All the switchgear of a robot cabinet, 12 kg of it, should be wired on the bench and go in as one unit through a door opening 644 mm wide and 879 mm high, whose top slopes down on the right to 704 mm. I need the panel that carries it. Zero is its centre, seen from the front.

It hangs on four M5 standoffs, 16 mm long and 7.1 mm across, at (±265, ±315). Two equipment rails take M5 screws at x = ±235, y = 270 and 110. Four units take M5 screws in pairs: x −246 and 46 at y −205; 73 and 257 at y −195; −247 and −13 at y −30; 108 and 232 at y −30. An M5 earth stud goes at (240, 190). Every metal case must be earthed through its fixing. Nobody can reach behind the panel once it hangs. 200 a year.

Earthing decides the material. Paint would insulate every fixing, so the plate is galvanised DX51D, which needs no coating and conducts through each screw.

It measures 560 × 660 mm, which puts the standoff holes 15 mm from the edges and leaves 84 mm of the door's width for hands and wires. At 3 mm it weighs 8.7 kg and stays flat enough to carry about on the bench without folded edges.

Since nobody can reach behind it, no loose nuts are used. Twelve 6.4 mm holes take self-clinching M5 nuts pressed in from the back, and a 5 mm hole takes the pressed earth stud. The nuts stand 2 mm proud, well inside the 16 mm gap.

The four corner holes are 5.5 mm for M5 screws. That gives the screws 0.25 mm of play all round, in case the wall behind is a little out, and leaves the 7.1 mm standoffs a rim of 0.8 mm to bear on. Holes of 6.5 mm would find the standoffs more easily, but leave a rim of only 0.3 mm, and none on one side once the wall is out by more; a tight screw presses so thin a rim into the sheet and can work loose. Everything is one laser-cut outline, with 5 mm corner radii.

The part in build123d (millimetres):

```python
"""Mounting plate."""

import math
from collections import defaultdict, namedtuple
from build123d import *

SOCKET_THREAD, POWER_THREAD, AIR_THREAD = 16, 20, 13.16       # M16 x 1.5 of an M12 panel socket, M20 x 1.5, G1/4
PITCH = {3: 0.5, 4: 0.7, 5: 0.8, 6: 1, 8: 1.25, 10: 1.5, 12: 1.75}
FINE = {SOCKET_THREAD: 1.5, POWER_THREAD: 1.5, AIR_THREAD: 1.337, 24: 2}
PITCH |= FINE
CLINCH_HOLE = 6.4
MOUNT_W = 560
MOUNT_H = 660
MOUNT_T = 3
MOUNT_IN = 15
RAIL_Y = (270, 110)
RAIL_SCREWS = (-235, 235)
Bore = namedtuple("Bore", "at along d depth kind counter sink", defaults=("plain", None, None))
UP = (0, 0, 1)
LOW = (Align.CENTER, Align.CENTER, Align.MIN)


def corners(w, h, x=0, y=0):
    return [(x + sx * w / 2, y + sy * h / 2) for sx in (-1, 1) for sy in (-1, 1)]


def segments(points):
    """A closed outline as lines (a, b) and arcs (a, b, centre). A third number at a corner is a radius, or a chamfer if negative."""
    ends = []
    for k, point in enumerate(points):
        p, size = Vector(point[:2]), point[2] if len(point) > 2 else 0
        u = (Vector(points[k - 1][:2]) - p).normalized()
        v = (Vector(points[(k + 1) % len(points)][:2]) - p).normalized()
        half = math.radians(u.get_angle(v)) / 2
        back = size / math.tan(half) if size > 0 else -size
        ends.append((p + u * back, p + v * back, p + (u + v).normalized() * (size / math.sin(half)) if size > 0 else None))
    out = []
    for k, (a, b, centre) in enumerate(ends):
        if centre is not None:
            out.append((a, b, centre))
        elif (b - a).length > 1e-6:
            out.append((a, b))
        if ((following := ends[(k + 1) % len(ends)][0]) - b).length > 1e-6:
            out.append((b, following))
    return out


def sketch(points, plane=Plane.XY):
    with BuildSketch(plane) as face:
        with BuildLine():
            for a, b, *centre in segments(points):
                if centre:
                    c = centre[0]
                    ThreePointArc(a, c + (a + b - c * 2).normalized() * (a - c).length, b)
                else:
                    Line(a, b)
        make_face()
    return face.sketch


def raise_up(points, height, plane=Plane.XY, mode=Mode.ADD):
    extrude(sketch(points, plane), height, dir=plane.z_dir, mode=mode)


def rectangle(w, h, radius=0.0, x=0.0, y=0.0):
    return [(x - w / 2, y - h / 2, radius), (x + w / 2, y - h / 2, radius), (x + w / 2, y + h / 2, radius), (x - w / 2, y + h / 2, radius)]


def drill(holes):
    """Plain ("pocket": blind), reamed, tapped ("tap": through, "blind"), counterbored and countersunk holes."""
    alike = defaultdict(list)
    for hole in holes:
        alike[hole[2:]].append(Plane(hole.at, z_dir=hole.along))
    for (d, depth, kind, counter, sink), places in alike.items():
        with Locations(*places):
            Cylinder(d / 2, depth, align=LOW, mode=Mode.SUBTRACT)
            if kind == "blind":
                Cylinder(core_drill(d) / 2, depth + 3 * PITCH[d], align=LOW, mode=Mode.SUBTRACT)
            if counter:
                Cylinder(counter[0] / 2, counter[1], align=LOW, mode=Mode.SUBTRACT)
            if sink:
                Cone(sink / 2, d / 4, sink / 2 - d / 4, align=LOW, mode=Mode.SUBTRACT)


def core_drill(d):
    return round(d - PITCH[d] + 0.001, 1)


def straight(points, z, along, *sizes, **more):
    return [Bore((x, y, z), along, *sizes, **more) for x, y in points]


MOUNT_HOLES = corners(MOUNT_W - 2 * MOUNT_IN, MOUNT_H - 2 * MOUNT_IN)
Unit = namedtuple("Unit", "x y w h depth grams bought")
BOXES = {
    "Drive supply": Unit(-100, -205, 278, 178, 64, 4000, "power supply 230 V to 48 V 62 A 3000 W, with its own two fans; shuts off on overload"),
    "Controller": Unit(165, -195, 170, 200, 70, 2200, "robot controller 24 V 40 W, EtherCAT master"),
    "Shunt": Unit(-130, -30, 220, 70, 50, 900, "brake chopper 52 V with 300 W resistor"),
    "Mains filter": Unit(170, -30, 110, 60, 45, 450, "mains filter 250 V 16 A"),
}


def ears(unit):
    return [(k * (unit.w / 2 + 7), 0) for k in (-1, 1)]


UNIT_SCREWS = [(unit.x + x, unit.y) for unit in BOXES.values() for x, _ in ears(unit)]
RAIL_HOLES, EARTH_AT = [(x, y) for y in RAIL_Y for x in RAIL_SCREWS], (240, 190)
outline = rectangle(MOUNT_W, MOUNT_H, 5)
thickness = MOUNT_T
windows = ()
holes = (straight(UNIT_SCREWS + RAIL_HOLES, 0, UP, CLINCH_HOLE, MOUNT_T)
                 + straight(MOUNT_HOLES, 0, UP, 5.5, MOUNT_T)         # leaves the 7.1 mm standoffs a rim to bear on
                 + straight([EARTH_AT], 0, UP, 5, MOUNT_T))

with BuildPart() as part:
    raise_up(outline, thickness)
    for window in windows:
        raise_up(window, thickness, mode=Mode.SUBTRACT)
    drill(holes)

result = part.part
```
